A plasma table's slats lie in two frames that a crane lifts out. This is the long side of such a frame.

The datum is the middle of the frame's length, at the height of its seat.

- The frame is 4200 long. End bars, 6.35 thick, fit between the two sides, flush with their ends.
- It bears on upright plates at 560 pitch.
- Loose slats end 8 short of the side's inner face. Their tops are 177.8 above the seat, and they must not slide out.
- The outer face may stand no nearer than 10 to the table's wall, which is 19.6 from the side's inner face.
- A spark guard and its clamp strip, 4.9 thick together, hang on the outer face by M6 x 12 screws, 143 above the seat and at 40, 1050 and 2060 either side of the middle.
- It gets slag, heat and knocks from plates.
- 160 a year.

A standard flat bar does the whole job: S235, 177.8 x 6.35 mm, sawn to 4200. It is as high as the slats' tops, so a slat that creeps sideways meets steel over its full height, and no edge stands up to catch a plate.

At 6.35 mm thick it leaves 13 mm to the table's wall for lowering the frame. Threads go straight into the bar: M6 holds over one diameter. A 12 mm screw through 4.9 mm of guard and strip comes out 0.75 mm on the inside, well short of the slats.

Six drilled and tapped holes are the only machining. The bar needs no feet or notches, since its lower edge bears on every upright plate. It is painted after the frame is welded.

The part in CadQuery (millimetres):

```python
"""Grate side."""

import cadquery as cq

PLATE = 6.35
ZONE = 560
ZONES = 5
MODULES = 3
MODULE = ZONE * ZONES  # length of one section of the table
BED = MODULE * MODULES
SEAT = 560
GRATE = BED / 2
GRATE_HIGH = 177.8
GUARD_SCREWS = (-1010, 0, 1010)
GUARD_SCREW_Z = 703


def make_grate_side():
    screws = (
        cq.Workplane("YZ", origin=(-PLATE / 2, 0, 0))
        .pushPoints([(half * GRATE / 4 + y, GUARD_SCREW_Z - SEAT) for half in (-1, 1) for y in GUARD_SCREWS])
        .circle(6 / 2)
        .extrude(PLATE)
    )
    return cq.Workplane("XY").box(PLATE, GRATE, GRATE_HIGH, centered=(True, True, False)).cut(screws)


result = make_grate_side()
```
